A fire monitor's control box, 155 × 137 mm outside, has three walls of 1.5 mm sheet; this piece adds the button panel and the fourth wall, by which the box hangs. From the box's middle and its lower edge, the panel is 171 mm up and rises 8.5° toward the hanging wall; it takes eight buttons with 16 mm necks and 19 mm heads and an aerial with a 6.35 mm thread, and the wall takes four M5 studs at −51.5 and 42.5 mm across, 27 and 147 mm up, and two M3 floor screws 11 mm up at −47.5 and 48.5 mm. The box must keep out water jets outdoors; 150 a year.

Water jets look for seams, so panel and hanging wall are one sheet with one fold of 98.5° between them. The highest edge of the box then has no joint. The edges that meet the three walls are welded.

I use 304, 1.5 mm thick, to match those walls for welding and to need no paint. The panel is 151.9 mm wide and drops between the end walls with 0.05 mm a side, close enough to weld without filler gaps. Its slope sheds water away from the hanging wall.

The buttons stand in two rows of four, 32 mm apart. That leaves 13 mm between heads, which helps gloved fingers. Their holes are 16.2 mm, and the aerial has a corner to itself.

All holes are laser-cut in the flat, so the fold is the only forming step. The blank is tumbled, and the outside is brushed after welding.

The model, in build123d:

```python
"""Box top, drawn with its panel level: z = 0 is the panel's underside, and the origin lies 1.5 below its top face at the box's middle.
The box's own figures are counted from the monitor's origin: there the box's middle is at x = -6.5, y = -173.5, and its lower edge at z = 241."""

from collections import namedtuple
from math import cos, radians, tan
from build123d import *

Y = Vector(0, 1, 0)
Z = Vector(0, 0, 1)
Bend = namedtuple("Bend", "a b angle radius k")  # the flange lies to the right of the line a to b


def frame(at, z_dir, x_dir=None):
    return Location(Plane(Vector(at), x_dir=x_dir, z_dir=Vector(z_dir)))


def point(place, *at):
    return (place * Pos(*at)).position


def outline(corners, radius=0, z=0):
    face = Face(Wire.make_polygon([(x, y, z) for x, y in corners]))
    face = face if face.normal_at().Z > 0 else -face
    return face.fillet_2d(radius, face.vertices()) if radius else face


def oblong(x0, x1, y0, y1, radius=0, z=0):
    return outline([(x0, y0), (x1, y0), (x1, y1), (x0, y1)], radius, z)


def disc(d, x=0, y=0, z=0):
    return Face(Wire.make_circle(d / 2, Plane((x, y, z))))


def allowance(bend, t):
    return radians(abs(bend.angle)) * (bend.radius + bend.k * t)


def fold(bend, t):
    """Where a flange of the flat goes when it is bent; with the bend's axis, and the way out along the flange."""
    a, b = Vector(*bend.a), Vector(*bend.b)
    along = (b - a).normalized()
    out = along.cross(Z)
    pivot = a - out * (allowance(bend, t) / 2) + Z * (t + bend.radius if bend.angle > 0 else -bend.radius)
    turn = Pos(pivot) * Location((0, 0, 0), tuple(-along), bend.angle) * Pos(-pivot)
    return turn * Pos(-out * allowance(bend, t)), Axis(pivot, -along), out


def bent(flat, t, bends):
    """A blank folded on the brake; its origin lies on the face that stays flat."""
    sheet = Solid.extrude(flat, Z * t)
    for bend in bends[::-1]:
        place, axis, out = fold(bend, t)
        a, b, step = Vector(*bend.a), Vector(*bend.b), out * (allowance(bend, t) / 2)
        more = (b - a).normalized() * 0.3
        gap = Solid.extrude(Face(Wire.make_polygon([p - Z for p in (a - more - step, b + more - step, b + more + step, a - more + step)])), Z * (t + 2))
        parts = sheet.cut(gap).solids()
        flange = max(parts, key=lambda s: (s.center() - a).dot(out))
        knee = Solid.revolve(Face(Wire.make_polygon([a - step, b - step, b - step + Z * t, a - step + Z * t])), abs(bend.angle), axis if bend.angle > 0 else axis.reverse())
        sheet = knee.fuse(place * flange, *(s for s in parts if s is not flange), tol=1e-4).solid()
    return sheet


BOX_X, BOX_Y, BOX_FLOOR, BOX_TOP, BOX_SLOPE, SHEET, SHEET_K = (-84, 71), (-242, -105), 241, 412, 8.5, 1.5, 0.38
BOX_MIDDLE = Vector(sum(BOX_X) / 2, sum(BOX_Y) / 2, 0)
LID = Pos(BOX_MIDDLE + Z * BOX_TOP) * Rot(BOX_SLOPE, 0, 0) * Pos(0, 0, -SHEET)
BUTTONS, PANEL_HOLE = [(x, y) for y in (7.5, -38) for x in (-48, -16, 16, 48)], 16.2
ANTENNA_AT, ANTENNA_HOLE = (49.5, 49), 6.5
TRAY_SCREWS = [frame((x, y, 252), Y * side) for y, side in zip(BOX_Y, (-1, 1)) for x in (-54, 42)]
BOX_STUDS = [(x, z) for x in (-58, 36) for z in (268, 388)]
STUD_HOLE = 5
KNEE = allowance(Bend(0, 0, 90, SHEET, SHEET_K), SHEET)
BOX_HALF, LID_HALF = (BOX_X[1] - BOX_X[0]) / 2, (BOX_Y[1] - BOX_Y[0]) / 2 / cos(radians(BOX_SLOPE))


def unfolded(place, bend, at):
    """Where a point of a flange lies in the flat."""
    return tuple(point((place * fold(bend, SHEET)[0]).inverse(), Vector(at)))[:2]


LID_WIDTH = 2 * (BOX_HALF - SHEET) - 0.1
LID_KNEE = LID_HALF - 2 * SHEET * tan(radians(45 + BOX_SLOPE / 2)) + KNEE * (90 + BOX_SLOPE) / 180
LID_BEND = Bend((LID_WIDTH / 2, LID_KNEE), (-LID_WIDTH / 2, LID_KNEE), -90 - BOX_SLOPE, SHEET, SHEET_K)


def lid_flat():
    """The button panel, with the wall by which the box hangs."""
    on_wall = lambda p: unfolded(LID, LID_BEND, p)
    return oblong(-LID_WIDTH / 2, LID_WIDTH / 2, SHEET + 0.1 - LID_HALF, on_wall((0, BOX_Y[1], BOX_FLOOR))[1], 2).cut(
        *(disc(PANEL_HOLE, *p) for p in BUTTONS), disc(ANTENNA_HOLE, *ANTENNA_AT), *(disc(STUD_HOLE, *on_wall((x, BOX_Y[1], z))) for x, z in BOX_STUDS),
        *(disc(3.4, *on_wall(p.position)) for p in TRAY_SCREWS[2:])).face()


with BuildPart() as top:
    add(bent(lid_flat(), SHEET, [LID_BEND]))

result = top.part
```
